An oil cylinder tilts a heavy swinging beam by pulling on a pin above it. A pair of levers, one on each side of the cylinder's rod eye, joins the pin to the beam. Design one lever. Datum: the beam's pivot; u toward the load, v up.

- Beam: steel box, u 40 to 140, v −60 to 190, outer corners of radius 15 mm.
- Pin: 30 mm, centre at u −32.3, v 229.7. It is made to suit the levers' thickness.
- Rod eye: 51 mm wide, between the two levers.
- Pull: 26.4 kN a cylinder at most, so 13.2 kN a lever, roughly along −u. When lowering, half of that the other way.
- Near the top of the lift the eye swings into a window. The window's edge is 48 mm from the pin's centre at the top, but only 43.9 mm on the way, 4.5° before it.
- Each pair's holes must line up.
- 160 a year.

The pin is 40 mm above the beam and in front of it, so the lever is a plate that sits over the beam's upper front corner. It reaches down the front face, at u 40, to v 0 and back over the top to u 120. The long seams on two faces share the pull, and the notch follows the beam's 15 mm corner, which locates the plate for welding.

It is flame cut from 20 mm S355, which welds well and needs no tooling.

The eye has a radius of 38 mm round the 30 mm hole, 10 mm clear of the window at the top of the lift and 5.9 mm where it passes closest, on the way there. A radius of 42 mm would leave only 1.9 mm there. That is too little for a flame-cut edge round a hole that is bored after welding: the eye could strike the window. Bearing pressure is 13,200 / (30 × 20) = 22 MPa. Across the eye, 46 × 20 mm of metal carries 14 MPa.

Welding would pull separately drilled holes out of line. The holes are therefore bored afterwards, all in one line.

CAD program (build123d, mm):

```python
"""Lift lever."""

import math
from functools import cache
from build123d import *

def polar(at, radius, angle):
    return at[0] + radius * math.cos(math.radians(angle)), at[1] + radius * math.sin(math.radians(angle))


def about(size, middle=0):
    return middle - size / 2, middle + size / 2


TILT = 20
SWING_U = (40, 140)
SWING_V = (-60, 190)
SWING_R = 15
LIFT_LEVER = 232
LIFT_ANGLE = 28
LIFT_CHEEK_T = 20
LIFT_PIN_D = 30
CUT = Mode.SUBTRACT


def face_plane(axis, span):
    return {"x": Plane.YZ.offset(min(span)), "y": Plane.XZ.offset(-max(span)), "z": Plane.XY.offset(min(span))}[axis]


def rounded(corners):
    """A sketch of a polygon; a third number rounds that corner."""
    ends = []
    for k, corner in enumerate(corners):
        here = Vector(*corner[:2])
        back, on = ((Vector(*corners[j % len(corners)][:2]) - here).normalized() for j in (k - 1, k + 1))
        radius, half = (corner[2] if len(corner) > 2 else 0), math.radians(back.get_angle(on)) / 2
        middle = here + (back + on).normalized() * (radius / math.sin(half) - radius) if radius else None
        ends.append((here + back * (radius / math.tan(half)), middle, here + on * (radius / math.tan(half))))
    return outlined(ends)


def banded(circles):
    """A sketch of a band drawn anticlockwise round circles (u, v, radius); radius 0 is a corner."""
    pairs = zip(circles, [*circles[1:], circles[0]])
    leave = [math.degrees(math.atan2(b[1] - a[1], b[0] - a[0]) - math.acos((a[2] - b[2]) / math.dist(a[:2], b[:2]))) for a, b in pairs]
    ends = []
    for k, circle in enumerate(circles):
        first, middle, last = (Vector(*polar(circle, circle[2], leave[k - 1] + (leave[k] - leave[k - 1]) % 360 * f)) for f in (0, 0.5, 1))
        ends.append((first, middle if circle[2] else None, last))
    return outlined(ends)


def outlined(ends):
    with BuildSketch() as flat:
        with BuildLine():
            for k, (first, middle, last) in enumerate(ends):
                if (first - ends[k - 1][2]).length > 1e-6:
                    Line(ends[k - 1][2], first)
                if middle is not None:
                    ThreePointArc(first, middle, last)
        make_face()
    return flat.sketch


def oblong(u, v, radius=0):
    return rounded([(u[0], v[0], radius), (u[1], v[0], radius), (u[1], v[1], radius), (u[0], v[1], radius)])


def prism(axis, sketch, span, mode=Mode.ADD):
    plane = face_plane(axis, span)
    extrude(plane * sketch, amount=abs(span[1] - span[0]), dir=plane.z_dir, mode=mode)


def rods(axis, places, d, span, mode=Mode.ADD):
    with Locations(*[face_plane(axis, span).location * Pos(*place) for place in places]):
        Cylinder(d / 2, abs(span[1] - span[0]), align=(Align.CENTER, Align.CENTER, Align.MIN), mode=mode)


def holes(axis, places, d, span):
    rods(axis, places, d, span, CUT)


def swing_section():
    return oblong(SWING_U, SWING_V, SWING_R)


@cache
def make_lift_lever():
    pin = polar((0, 0), LIFT_LEVER, LIFT_ANGLE + 90 - TILT)
    with BuildPart() as lever:  # its eye passes a window's edge 43.9 from the pin's centre
        prism("x", banded([(*pin, 38), (SWING_U[0] - 10, 0, 0), (SWING_U[1] - 20, 0, 0), (SWING_U[1] - 20, SWING_V[1] + 10, 0)]), about(LIFT_CHEEK_T))
        prism("x", swing_section(), about(LIFT_CHEEK_T), CUT)
        holes("x", [pin], LIFT_PIN_D, about(LIFT_CHEEK_T))
    return lever.part


result = make_lift_lever()
```
